Please design the cover that rises from the robot's deck round its mist unit. Datum: deck top z = 0, base centre, y rearward. The deck is 380 × 430 mm with 95 mm corners. The unit, 250 × 256 with 38 mm corners, centred on (0, −47), passes up through the cover and must slide out forward. A 2.2 mm sponge seal rings it from z = 155 to 160. Screen posts, 20 × 30, rise at (±142, −128); sleeves of 30 × 46 over them stand on the cover's top at z = 160. A separate front panel hangs on four grommets for 7 mm holes, at x = ±133, 25 and 80 up a front face that starts at y = −154. The rear carries a 19 mm switch and a 45 mm speaker, both sealed, and lets out the air of a fan with a 56 mm bore. A stop button at (0, 185), its head 40 across and 14 mm up on a 29 mm collar, must stay free to strike. Wet hands and spills; 120 a year.

For a shell this size at 120 a year, a vacuum-forming tool is affordable and an injection mould isn't. I form it in ABS in a hollow tool, which gives a true outside, with a wall of 2.7 mm, then trim and paint it.

Every face leans inward as it rises, so the part leaves the tool. The back leans most, about 24°, which moves it away from the stop button and turns the switch up toward the user. Top edges have a 3 mm radius all round, and sides and back flare into the deck to give the bond a wider foot.

Square edges under the sleeves would lie flush with them, but a formed sheet can't fill so sharp an edge. Where they met a softer round of 10 mm behind y = −105, they would also end on each side in an upright step up to 10 mm high, with no draft. One radius all round leaves no step. The sleeves' front and outer walls, 2.5 mm thick, overhang the round: they still stand on the flat at their rear and inner corners, and a bead of sealant, wiped flush, closes the groove against spills.

The front is cut open 253 mm wide, so the mist unit slides out with 1.5 mm each side; in place, that gap squeezes its seal. Notches in the top pass the posts, and the sleeves cover them.

The air leaves through 72 holes of 7 mm: 2,770 mm², more than the fan's 2,460. They lie on a slope that faces up, so a louvre is bonded over each field of 36 to shed spills. Nineteen 4 mm holes serve the speaker.

CAD program (build123d, mm):

```python
"""Shroud."""

import math
from functools import cache
from build123d import *

JOINT_GAP = 0.1  # at the trimmed rim of a formed shell


def pair(x, y):
    return [(x, y), (-x, y)]


def circle(radius, count, start=0):
    turns = [math.radians(start + 360 * k / count) for k in range(count)]
    return [(radius * math.cos(a), radius * math.sin(a)) for a in turns]


DECK_Z = 293
DECK_T = 12
DECK_TOP = DECK_Z + DECK_T
SHROUD_TOP, SHROUD_T, SHROUD_CORNER, SHROUD_EDGE = 465, 2.7, (8, 12), 3  # the corners at the front and at the back
SHROUD_BLEND, BLEND_SUNK = 10, 1  # sides and back flare into the deck
SHROUD_H = SHROUD_TOP - DECK_TOP
SHROUD_FOOT = (160, -154, 150, 162)  # half width and y at the front, then at the back
SHROUD_HEAD = (157, -151, 140, 90)
SHROUD_KNEE = -105
SLOPE = math.degrees(math.atan2(SHROUD_FOOT[3] - SHROUD_HEAD[3], SHROUD_H))
SWITCH_AT, SWITCH_D = (0, 80), 19  # on the sloping back
SPEAKER_AT = (48, 72)
GRILLE_D = 4
GRILLE = [(SPEAKER_AT[0] + u, SPEAKER_AT[1] + v) for u, v in [(0, 0), *circle(8, 6), *circle(16, 12)]]
VENT_D, VENT_PITCH, VENT_GRID, LOUVRES = 7, 11, (4, 9), pair(102, 70)  # the cooling air leaves here, under the louvres' blades
VENTS = [(u + p.position.X, v + p.position.Y) for u, v in LOUVRES for p in GridLocations(VENT_PITCH, VENT_PITCH, *VENT_GRID)]
FRONT_Y, FRONT_LEAN = SHROUD_FOOT[1], math.degrees(math.atan2(SHROUD_HEAD[1] - SHROUD_FOOT[1], SHROUD_H))
CLIP_PINS = [(133, 25), (133, 80)]
CLIP_HOLE = 7
POST_X = 142
POST_Y = -128
CORE = (20, 30)
MAST_Y = -47
CASE = (250, 256)
CASE_R = 38
CASE_GAP = 1.5


def slanted(point, degrees, back=False):
    """A plane through (0, y, z) that leans back by an angle, with y up along it; it faces the front or the back."""
    sign = -1 if back else 1
    a = math.radians(degrees)
    return Plane(origin=(0, *point), x_dir=(sign, 0, 0), z_dir=(0, -sign * math.cos(a), sign * math.sin(a)))


SHROUD_FRONT, SHROUD_BACK = slanted((FRONT_Y, 0), FRONT_LEAN), slanted((SHROUD_FOOT[3], 0), -SLOPE, back=True)


def case_plan(grow=0.0):
    """The outline of the atomizer, which is the brief's mist unit."""
    with BuildSketch() as outline:
        RectangleRounded(CASE[0] + 2 * grow, CASE[1] + 2 * grow, CASE_R + grow)
    return outline.sketch


def shroud_plan(z, wall, corner, flare=0.0):
    """The shroud's outline at a height, or that inside a wall."""
    front_x, front_y, back_x, back_y = (a + (b - a) * z / SHROUD_H for a, b in zip(SHROUD_FOOT, SHROUD_HEAD))
    out, lean = flare - wall, 1 / math.cos(math.radians(SLOPE))
    side = [(front_x + out, front_y + wall), (front_x + out, SHROUD_KNEE), (back_x + out, back_y + flare - wall * lean)]
    with BuildSketch(Plane.XY.offset(z), mode=Mode.PRIVATE) as plan:
        Polygon(*side, *[(-x, y) for x, y in side[::-1]], align=None)
        fillet([v for v in plan.vertices() if v.Y < SHROUD_KNEE - 1], corner - wall)
        fillet([v for v in plan.vertices() if v.Y > 0], SHROUD_CORNER[1] - wall)
    return plan.sketch


@cache
def shroud_body(wall=0.0):
    """The shroud as a solid, or the room inside a wall; its flared foot runs on below the deck's top."""
    waist, top, blend = SHROUD_BLEND - BLEND_SUNK, SHROUD_H - wall, SHROUD_BLEND + wall
    turns = [math.radians(a) for a in range(0, 76, 15)]
    with BuildPart(mode=Mode.PRIVATE) as body:
        loft([shroud_plan(z, wall, SHROUD_CORNER[0]) for z in (waist, top)], ruled=True)
        fillet(body.edges().group_by(Axis.Z)[-1], SHROUD_EDGE - wall)  # one radius all round leaves no step by the posts
        loft([shroud_plan(waist - blend * math.sin(a), wall, SHROUD_CORNER[0], blend * (1 - math.cos(a))) for a in turns])
    return body.part


SHROUD_MOUTH = CASE[0] / 2 + CASE_GAP  # half the width of its open front, through which the atomizer slides out
CLIP_HOLES = [p for pin in CLIP_PINS for p in pair(*pin)]
CORE_NOTCH = (POST_X + CORE[0] / 2 + 1, CORE[1] + 4)
SHROUD_HOLES = [(SWITCH_D, [SWITCH_AT]), (GRILLE_D, GRILLE), (VENT_D, VENTS)]


def shroud_opening():
    """What is trimmed out of the shroud's top, round the atomizer and the post cores."""
    with BuildSketch() as opening:
        with Locations((0, MAST_Y)):
            add(case_plan(CASE_GAP))
        with Locations((0, MAST_Y - CASE[1] / 4)):
            Rectangle(2 * SHROUD_MOUTH, CASE[1] / 2 + 2 * CASE_GAP)
        with Locations((0, POST_Y)):
            RectangleRounded(2 * CORE_NOTCH[0], CORE_NOTCH[1], 4)
    return opening.sketch


with BuildPart() as shroud:
    add(shroud_body())
    add(shroud_body(SHROUD_T), mode=Mode.SUBTRACT)
    split(bisect_by=Plane.XY.offset(JOINT_GAP))
    with BuildSketch(Plane.XY.offset(-1)):
        add(shroud_opening())
    extrude(amount=SHROUD_H + 2, mode=Mode.SUBTRACT)
    with BuildSketch(SHROUD_BACK):  # main switch, speaker and vents
        for d, places in SHROUD_HOLES:
            with Locations(*places):
                Circle(d / 2)
    extrude(amount=2 * SHROUD_T, both=True, mode=Mode.SUBTRACT)
    with BuildSketch(SHROUD_FRONT):  # for the front cover's grommets
        with Locations(*CLIP_HOLES):
            Circle(CLIP_HOLE / 2)
    extrude(amount=2 * SHROUD_T, both=True, mode=Mode.SUBTRACT)

result = shroud.part
```
